Where each end of the pull bar is screwed through a slide stainer's acrylic hood, a small piece behind the sheet must pass the hand's force, up to 25 N, sideways to a steel rib, land on a rubber pad when the hood shuts, and show a sensor that it is shut. Measured from the M4 bar screw's axis and back from the acrylic's inner face, the rib's side is 69 mm outboard and the rib is 20 mm deep. The pad, 10 mm across, has its top 11 mm below the axis, 15 mm outboard and 10 mm back. On the right-hand side only, an inductive sensor, 8 mm across, looks up from 14 mm below the axis, 13 mm inboard and 10 mm back, and is sure to detect metal up to 3.2 mm away. The two sides of the hood are mirror images, and 400 pieces are needed a year.

Three jobs meet here, and an angle folded from 2 mm sheet does them all. The upright leg, 21 mm high, lies on the acrylic's inner face and takes the bar screw in a 4.5 mm hole. The foot, 19 mm deep, covers both pad and sensor. Its underside is 11 mm below the screw, so it rests on the pad with 3 mm left to the sensor, inside the 3.2 mm at which detection is sure.

The outboard end is welded to the rib. A hand at one end of the bar gives 25 N × 69 mm = 1.7 N·m there. When the hand lifts, even the upright leg alone, with 2 × 21² / 6 = 147 mm³, would see only 12 MPa.

The sensor needs just 17 mm of length inboard, but the striker extends 69 mm both ways. With the hole in the middle, the same piece fits left and right.

Stainless 304 welds to the rib and stays bare, so no paint wears off on the pad. Tumbling rounds the edges, which are within reach of fingers when the hood is open.

CAD program (FreeCAD, mm):

```python
"""Hood striker."""

import math

import FreeCAD as App
import Part
from FreeCAD import Vector

T = 2  # thickness of the sheet
HOOD_BOTTOM = 376
BAR_Z = 387
POST_X = 460
STRUT_X = 526
MAST_T = 3

half = STRUT_X + MAST_T - POST_X
bottom = HOOD_BOTTOM - BAR_Z
top = 10
depth = 19

# Bend: inner radius T, outer radius 2 * T, about one centre
bend_y = 2 * T
bend_z = bottom + 2 * T


def point(y, z):
    """A point of the profile, on the striker's left end."""
    return Vector(-half, y, z)


def bend(r):
    """The quarter arc of the bend, from the upright leg to the flat one."""
    d = r * math.sqrt(0.5)
    return Part.Arc(
        point(bend_y - r, bend_z),
        point(bend_y - d, bend_z - d),
        point(bend_y, bend_z - r),
    ).toShape()


profile = Part.Wire([
    Part.makeLine(point(0, top), point(0, bend_z)),
    bend(2 * T),
    Part.makeLine(point(bend_y, bottom), point(depth, bottom)),
    Part.makeLine(point(depth, bottom), point(depth, bottom + T)),
    Part.makeLine(point(depth, bottom + T), point(bend_y, bottom + T)),
    bend(T),
    Part.makeLine(point(T, bend_z), point(T, top)),
    Part.makeLine(point(T, top), point(0, top)),
])
striker = Part.Face(profile).extrude(Vector(2 * half, 0, 0))
striker = striker.cut(Part.makeCylinder(4.5 / 2, 3 * T, Vector(0, -T, 0), Vector(0, 1, 0)))

result = striker
Part.show(result)
```
